We need the moving piece of a push-to-open catch for a drone's lid, worked by one finger, perhaps gloved.

It turns by 12° on a 3 mm pin. From that pin, "up" is along the lid towards its crown and "out" is away from the lid. The pin sits in a 12 mm wide channel, whose floor lies 4 mm in and runs from 7.5 mm below to 20.5 mm above it. The channel's walls end 3 mm out. A 4.4 mm coil spring stands 10 mm above the pin. When shut it is 7.2 mm long, with its foot 5.5 mm in, and pushes out with 5.6 N.

The fixed keeper is a block 20 mm wide, 8 high and 5 deep. Its outer face is centred 19.4 mm below and 5.9 mm in, and tilts 21° towards the lid's lower edge. Here the lid lifts up and out, at about 45° to its face, and shuts by the same way.

The lid must snap shut by itself and hold against 20 N of lift. The lever's travel should end on the channel. One per aircraft, 150 a year, used outdoors.

Pressing the upper end must lift the lower end off the keeper, so the lever is a rocker. Its whole shape is one side profile, milled from 6061-T6 and 11.6 mm wide to run in the 12 mm channel.

A 2.5 mm strap passes 1.6 mm outside the keeper and ends in a hook that reaches 3 mm behind its outer face. The hook is 24 mm below the pin, so 12° moves it out by 5 mm and frees it. As the lid closes, the hook comes down and in at 45 − 21 = 24° to the keeper's outer face. Its tip lands near the middle of that face, is pushed out as it slides down, and snaps in below.

The keeper's lower side pulls the hook almost straight through the pin, so the lid's lift doesn't open the catch. The spring holds the hook in with 5.6 × 10 / 24 = 2.3 N.

The heel rests on the channel's floor when shut, and the tail meets it at 12°. A 5 mm seat, sunk from the inner side, keeps the spring in place. The pin hole is 3.1 mm, to turn freely.

The upper end stands 1 mm proud of the channel's walls. At 7° the hook is already free, and that end is 1.3 mm below them. A gloved fingertip 24 mm across dips 12 − √(12² − 6²) = 1.6 mm into the 12 mm channel, so it still opens the catch.

The model, in OpenSCAD:

```openscad
// Latch lever. x runs across, y up the lid and z out of it, from a point on the lid's face; the pin is at y 10.5, z 8.

$fn = 96;
eps = 0.01;

PIN_RUN = 3.1;
RIM_Z = 499;
KEEPER_AT = [154.7, 492];
KEEPER_LEAN = 20;
LID_TOP = 540;
LID_FOOT = 152;
CROWN = [113, 116, 3];  // half width, half length, fullness
CATCH_SPAN = [3, 31];
CATCH_FLOOR = 4;
CATCH_PIVOT = [10.5, 8];
LEVER_SWING = 12;
LEVER_W = 11.6;
LEVER_TAIL = 29;
LEVER_TOP = 12;
SPRING_AT = 20.5;
SPRING_SEAT = 5;
SPRING_ENDS = [2.5, 9.7];
KEEPER = [20, 8, 5];

FLANK_LEAN = atan2(LID_FOOT - CROWN[1], LID_TOP - RIM_Z);

function turned(p, a) = [p[0] * cos(a) - p[1] * sin(a), p[0] * sin(a) + p[1] * cos(a)];

// A point of the keeper's face, in the lid's y and z.
function on_keeper(y, z) =
    turned([y, z], FLANK_LEAN - KEEPER_LEAN)
    + turned([LID_FOOT - KEEPER_AT[0], KEEPER_AT[1] - RIM_Z], FLANK_LEAN - 90);

// Side view of the latch lever: heel and tail stop it on the channel's floor, and the hook, ramped on both sides, goes under the keeper.
function lever_outline() =
    let (
        y = CATCH_PIVOT[0],
        z = CATCH_PIVOT[1],
        edge = KEEPER[1] / 2,
        face = KEEPER[2] + 1.6,
        tail = z + (CATCH_FLOOR - z + (LEVER_TAIL - y) * sin(LEVER_SWING)) / cos(LEVER_SWING)
    )
    [
        [CATCH_SPAN[0] + 0.5, CATCH_FLOOR],
        [y - 4, CATCH_FLOOR],
        [y + 2, CATCH_FLOOR + 1],
        [y + 5, tail],
        [LEVER_TAIL, tail],
        [LEVER_TAIL, LEVER_TOP],
        [y - 5, LEVER_TOP],
        on_keeper(edge + 2, face + 2.5),
        on_keeper(-edge - 2.5, face + 2.5),
        on_keeper(-edge - 4, face),
        on_keeper(-edge - 2.3, 2),
        on_keeper(-edge - 1.8, 2),
        on_keeper(-edge - 0.15, 3.6),
        on_keeper(-edge - 0.15, face),
        on_keeper(edge + 1.5, face)
    ];

// Arc of radius r that rounds corner p between its neighbours a and b.
function fillet(a, p, b, r, steps = 24) =
    let (
        u = (a - p) / norm(a - p),
        v = (b - p) / norm(b - p),
        half = acos(u * v) / 2,
        centre = p + (u + v) / norm(u + v) * r / sin(half),
        start = p + u * r / tan(half) - centre,
        sweep = sign(cross(v, u)) * (180 - 2 * half)
    )
    [for (i = [0 : steps]) centre + turned(start, sweep * i / steps)];

module lever_side() {
    corners = lever_outline();
    n = len(corners);
    polygon([
        for (i = [0 : n - 3]) corners[i],
        each fillet(corners[n - 3], corners[n - 2], corners[n - 1], 1.55),
        each fillet(corners[n - 2], corners[n - 1], corners[0], 1.55)
    ]);
}

module lever() {
    difference() {
        rotate([90, 0, 90])
            linear_extrude(height = LEVER_W, center = true)
                lever_side();
        translate([0, CATCH_PIVOT[0], CATCH_PIVOT[1]])
            rotate([0, 90, 0])
                cylinder(h = LEVER_W + 2 * eps, r = PIN_RUN / 2, center = true);
        translate([0, SPRING_AT, SPRING_ENDS[1] - 4])
            cylinder(h = 4, r = SPRING_SEAT / 2);
    }
}

lever();
```
